Please cover the last joint of a robot's hand, so that dust and fingers stay off its gear and screws. Two a robot, 600 a year.

Heights are from the end face of the hand's drum, which is 111 mm across there. The joint's fixed flange is 106 mm across and ends at 16 mm. Its top offers four M2.5 threads on a 100 mm circle, at 30, 150, 210 and 330 degrees. Above it stands the gear, 90 mm across, whose screw heads reach 32 mm on an 84 mm circle.

The tool flange turns in front. It has a hub of 75 mm and, from 33.5 mm on, a rim of 80 mm. Its zero grooves, at 90 and 270 degrees, need mates on your part for a 3 mm key.

The only load is a knock. The robot is painted white.

Everything under the cap is round, so it is turned from aluminium tube and painted outside. The bores, the seat on the flange and the two grooves are masked. Paint of 0.06 mm a face would narrow a groove to 2.88 mm, too tight for the key, and take 0.12 mm of the 0.2 mm play on the flange. It steps down with what it covers: 111 mm across at the drum, then 109, then 94 mm round the gear.

Inside, a 106.2 mm bore centres it on the fixed flange, and a 90.6 mm bore clears the gear. The mouth is 81 mm, which leaves 0.5 mm round the turning rim. The 2 mm lip there starts at 32.3 mm, just above the gear's screw heads. The thinnest side wall is 1.4 mm, enough for a cover.

The cap starts 0.3 mm off the drum, so it seats on the flange's top and not on the casting. There the metal is 4.5 mm thick. Four M2.5 heads sink 2.6 mm into it and leave 1.9 mm to clamp. Two grooves, 3 mm wide and 1 mm deep, cross the front face for the key.

The part in FreeCAD (millimetres):

```python
"""Nose cap."""

import math
import FreeCAD as App
import Part
from FreeCAD import Vector

CLEARANCE = {2.5: 2.9}  # ISO 273, medium
LEAD_IN = 0.5
GEAR_FACE = 12
LIP = 4
FLANGE_TOP = GEAR_FACE + LIP
NOSE_RINGS, NOSE_SEAM, NOSE_EDGE = [(111, 9), (109, 20.5), (94, 34.3)], 0.3, 1
NOSE_BORES, NOSE_LIP = (106.2, 90.6, 81), 2  # round the joint's fixed flange, its gear and the tool flange
NOSE_SCREW_CIRCLE, NOSE_SCREW_ANGLES, NOSE_SINK = 100, (30, 150, 210, 330), (5, 2.6)
MARK_WIDE, MARK_DEEP = 3, 1


def turned(points):
    """A solid turned about z from a half section of (radius, z) corners; a third number chamfers that corner."""
    corners = [Vector(p[0], 0, p[1]) for p in points]
    outline = []
    for i, p in enumerate(points):
        corner = corners[i]
        if len(p) > 2:
            for neighbour in (corners[i - 1], corners[(i + 1) % len(corners)]):
                direction = (neighbour - corner).normalize()
                outline.append(corner + direction * p[2])
        else:
            outline.append(corner)
    face = Part.Face(Part.makePolygon(outline + outline[:1]))
    return face.revolve(Vector(0, 0, 0), Vector(0, 0, 1), 360)


def polar(radius, *angles):
    return [(radius * math.cos(math.radians(t)), radius * math.sin(math.radians(t))) for t in angles]


NOSE_SCREWS = polar(NOSE_SCREW_CIRCLE / 2, *NOSE_SCREW_ANGLES)


def nose_cap_section():
    """It centres on the rim of the joint's fixed flange, and is screwed to its top."""
    (skirt, ring), (drum, shoulder), (nose, tip) = ((d / 2, z) for d, z in NOSE_RINGS)
    flange, gear, mouth = (d / 2 for d in NOSE_BORES)
    seat = FLANGE_TOP
    return [(flange, NOSE_SEAM, LEAD_IN), (skirt, NOSE_SEAM, LEAD_IN), (skirt, ring, LEAD_IN), (drum, ring), (drum, shoulder, NOSE_EDGE), (nose, shoulder),
            (nose, tip, LEAD_IN), (mouth, tip, 0.3), (mouth, tip - NOSE_LIP), (gear, tip - NOSE_LIP), (gear, seat, 0.3), (flange, seat)]


def nose_cap_holes():
    """The metal that the screw holes and their counterbores take away."""
    shoulder = NOSE_RINGS[1][1]
    sink, depth = NOSE_SINK
    tools = []
    for x, y in NOSE_SCREWS:
        tools.append(Part.makeCylinder(CLEARANCE[2.5] / 2, shoulder - FLANGE_TOP + 1, Vector(x, y, FLANGE_TOP - 0.5)))
        tools.append(Part.makeCylinder(sink / 2, depth + 0.5, Vector(x, y, shoulder - depth)))
    return tools


# Zero marks across both sides of the rim
rim, tip = NOSE_RINGS[-1]
marks = Part.makeBox(MARK_WIDE, rim + 6, MARK_DEEP + 1, Vector(-MARK_WIDE / 2, -rim / 2 - 3, tip - MARK_DEEP))

part = turned(nose_cap_section())
part = part.cut(marks)
part = part.cut(nose_cap_holes())

result = part
Part.show(result)
```
